Two flat blades slide in and out of a greased gear case, one on the other. We need to keep the grease in and the grit out where they leave it.

The blades are 2 mm thick each and 26 mm wide at this point, with 0.05 mm of play from the plane between them. Each moves 12 mm, 1,500 times a minute. A guide slot 9.3 mm wide runs along the middle of each blade, and its end comes 5.2 mm into the wiper's place from outside when the blade is fully in. Case and cover meet near that plane, and each has a pocket for a wiper: 8 mm long in the direction of motion, 36 mm wide and 6.6 mm deep from the plane. The pockets are open toward each other. The cover comes off for blade changes, so the wipers must stay with their halves. We use 20 a year, two in each machine.

Felt suits this place: it soaks up grease, keeps the blade faces wet and gives way to small unevenness, where a rubber lip would wear quickly on dirty steel. It is cut from 8 mm sheet, which fills the pocket's length as it comes.

Each wiper is a U. Its back lies on the blade's face and its two legs reach down beside the blade to the plane between the blades. There they meet the legs of the opposite wiper, so the pair closes all round both blades. When a blade is fully in, its guide slot lies under the outer 5.2 mm of the felt, and the inner 2.8 mm still closes on whole steel.

The felt's own slot is 26 mm wide and 2.05 mm deep, the blade plus its play. Outside, the piece is 37.2 mm wide and 7.2 mm high. That is 0.6 mm more than the pocket at each side and at its floor, so the felt is squeezed in and stays put when the cover is pulled off.

The part in CadQuery (millimetres):

```python
"""Felt wiper. One lies in the case and one in the cover; their legs meet, and so close round the blades."""

import cadquery as cq

BLADE_T = 2
BLADE_PLAY = 0.05
BLADE_ROOT = 13
ECCENTRIC_T = 4.3
GEAR_Z = BLADE_T + ECCENTRIC_T
ROD_ROOM = GEAR_Z + 0.3
FELT_POCKET = (43, 51, 36, 3)
FELT_T = FELT_POCKET[1] - FELT_POCKET[0]
FELT_SQUEEZE = 0.6

half, high, slot = FELT_POCKET[2] / 2 + FELT_SQUEEZE, ROD_ROOM + FELT_SQUEEZE, BLADE_T + BLADE_PLAY
felt = (
    cq.Workplane("XY")
    .polyline([
        (BLADE_ROOT, slot), (BLADE_ROOT, 0), (half, 0), (half, high),
        (-half, high), (-half, 0), (-BLADE_ROOT, 0), (-BLADE_ROOT, slot),
    ])
    .close()
    .extrude(FELT_T)
)

result = felt
```
